The glass of a round mirror must not rattle, touch the housing or let water reach its coated back. Design the ring that sees to this; one per mirror, 20,000 a year.

Datum: the ledge in the housing, heights toward the rider. The ledge runs from 46.5 to 48.7 mm radius. The housing's bore widens from 48.7 mm at the ledge to 49.5 mm at 2.3 mm height, then more slowly to 49.85 mm at 4.5 mm. The glass is 97 mm across and 2.2 mm thick with its film; at its edge, the back lies at 2.3 mm. A stiff plastic rim holds it from the front, and its rear face is at 4.5 mm.

You push the glass against that rim, which is sprung in by hand, so keep the force low. Sun, rain, frost.

One L-shaped section does both jobs: a foot behind the glass and a wall round its edge. EPDM of 40 Shore A stands the weather and keeps the force low.

Free, the foot is 3 mm high in a 2.3 mm gap, so it is squeezed by 0.7 mm, or 23%. Only the lower 1.8 mm is full width. The rest is a tapering bead, 0.5 mm wide at its tip, which gives easily and makes one narrow sealing line at 47.5 mm radius.

The wall is 1 mm thick. It fills the gap between glass and housing where the bore is narrowest, level with the back of the glass, and so centres the glass. It is 4.1 mm high and ends 0.4 mm short of the rim, so that the rim rests on glass and not on rubber. Round the foot, the outside follows the housing's taper.

It is compression moulded, with the parting at the top of the wall and the foot of the bore, off the sealing faces.

The part in OpenSCAD (millimetres):

```openscad
// Sealing ring.

$fn = 360;

// bore round the glass; outer and inner edge of the seal's ledge
MOUTH_R = 49.5;
SEAT_R = 48.7;
LEDGE_R = 46.5;
GLASS_D = 97;
GLASS_T = 2;
FILM_T = 0.2;  // it backs the glass to its edge, and is clamped with it
// 40 Shore A, drawn free
SEAL_T = 3;
SEAL_SQUEEZE = 0.7;
// bead behind the glass; the ring's wall ends short of the rim
SEAL_BEAD_H = 1.2;
SEAL_BEAD_W = 0.5;
SEAL_GAP = 0.4;
SEAL_H = GLASS_T + FILM_T + SEAL_T - SEAL_SQUEEZE - SEAL_GAP;

glass = GLASS_D / 2;
foot = SEAL_T - SEAL_BEAD_H;
bead = (LEDGE_R + glass) / 2;

module ring() {
    rotate_extrude()
        polygon([
            [LEDGE_R, 0],
            [SEAT_R, 0],
            [MOUTH_R, SEAL_T - SEAL_SQUEEZE],
            [MOUTH_R, SEAL_H],
            [glass, SEAL_H],
            [glass, foot],
            [glass - 0.3, foot],
            [bead + SEAL_BEAD_W / 2, SEAL_T],
            [bead - SEAL_BEAD_W / 2, SEAL_T],
            [LEDGE_R, foot],
        ]);
}

ring();
```
